Three slide baskets travel side by side through a stainer's baths in one hanging frame, and this part is the floor that carries them. From the axis of the frame's 3 mm top bar, which runs lengthwise above the middle, the bath's floor is 103 mm down and measures 74 x 101 mm inside; two 0.91 mm end straps, 28 mm wide, come down outside this part to 95 mm and need 10 mm of height to join it; each basket is 66.5 x 31 mm at its top and 0.7 mm less at its foot, stands across the frame, has an open well 62 x 19 mm in its floor, and holds slides that end 77 mm above its foot. Baskets must come out sideways under the bar, liquid must drain fast, the loaded frame weighs up to 5 N, it meets xylene, ethanol, stains and air at up to 65 °C, and 400 are needed a year.

Solvents, stains and warm air call for stainless steel, and 0.91 mm sheet is ample for 5 N. The part is a laser-cut tray with all four edges folded up.

Outside it is 70.1 x 96.6 mm, or 98.5 mm over the straps, which leaves about 1.3 mm at each end of the bath. Its underside hangs 99 mm below the bar, 4 mm clear of the bath's floor. Between the bends the floor is flat over 66.5 x 93 mm, so the baskets' feet stand level and not on the radii.

The edges are 14 mm high. That gives the straps their 10 mm of flat wall for welding, and it keeps the baskets in. A basket must rise 13.1 mm to clear an edge, and its slides have over 19 mm below the bar, so it can be lifted and drawn out sideways.

Three windows of 56 x 20 mm lie under the baskets' wells, so liquid and warm air pass between the slides. Strips 10 mm wide remain between them to carry the baskets.

The part in OpenSCAD (millimetres):

```openscad
// Cradle.

$fn = 96;
eps = 0.01;

LIGHT = 0.91;
RELIEF = 0.8;
BASKET_L = 66.5;
BASKET_W = 31;
CRADLE_DROP = 99;
CRADLE_HALF = 1.5 * BASKET_W + 2 * LIGHT;

// A folded edge along y, with its outer face at x = 0 and a relief at each end.
module flange(length, height, t) {
    relief = 2 * t + RELIEF;
    steps = $fn / 4;
    outer = [for (i = [0:steps]) let (a = -90 + 90 * i / steps)
        [-2 * t + 2 * t * cos(a), 2 * t + 2 * t * sin(a)]];
    inner = [for (i = [0:steps]) let (a = -90 * i / steps)
        [-2 * t + t * cos(a), 2 * t + t * sin(a)]];

    rotate([90, 0, 0]) {
        // bend, with a tab that runs into the plate
        linear_extrude(length - 2 * relief, center = true)
            polygon(concat(
                [[-2 * relief, 0]], outer,
                [[0, height], [-t, height]], inner,
                [[-2 * relief, t]]
            ));
        // leg
        linear_extrude(length - 2 * t - 0.4, center = true)
            translate([-t, 2 * t])
                square([t, height - 2 * t]);
    }
}

// A plate with all four edges folded.
module tray(length, width, height, t) {
    relief = 2 * t + RELIEF;
    translate([-length / 2 + relief, -width / 2 + relief, 0])
        cube([length - 2 * relief, width - 2 * relief, t]);
    for (turn = [0, 180]) {
        rotate([0, 0, turn + 90])
            translate([width / 2, 0, 0])
                flange(length, height, t);
        rotate([0, 0, turn])
            translate([length / 2, 0, 0])
                flange(width, height, t);
    }
}

module rounded_rectangle(length, width, r) {
    offset(r = r)
        square([length - 2 * r, width - 2 * r], center = true);
}

translate([0, 0, -CRADLE_DROP])
    difference() {
        tray(BASKET_L + 4 * LIGHT, 2 * CRADLE_HALF, 14, LIGHT);
        for (i = [-1:1])
            translate([0, i * (BASKET_W - 1), -eps])
                linear_extrude(LIGHT + 2 * eps)
                    rounded_rectangle(BASKET_L - 10.5, 20, 4);
    }
```
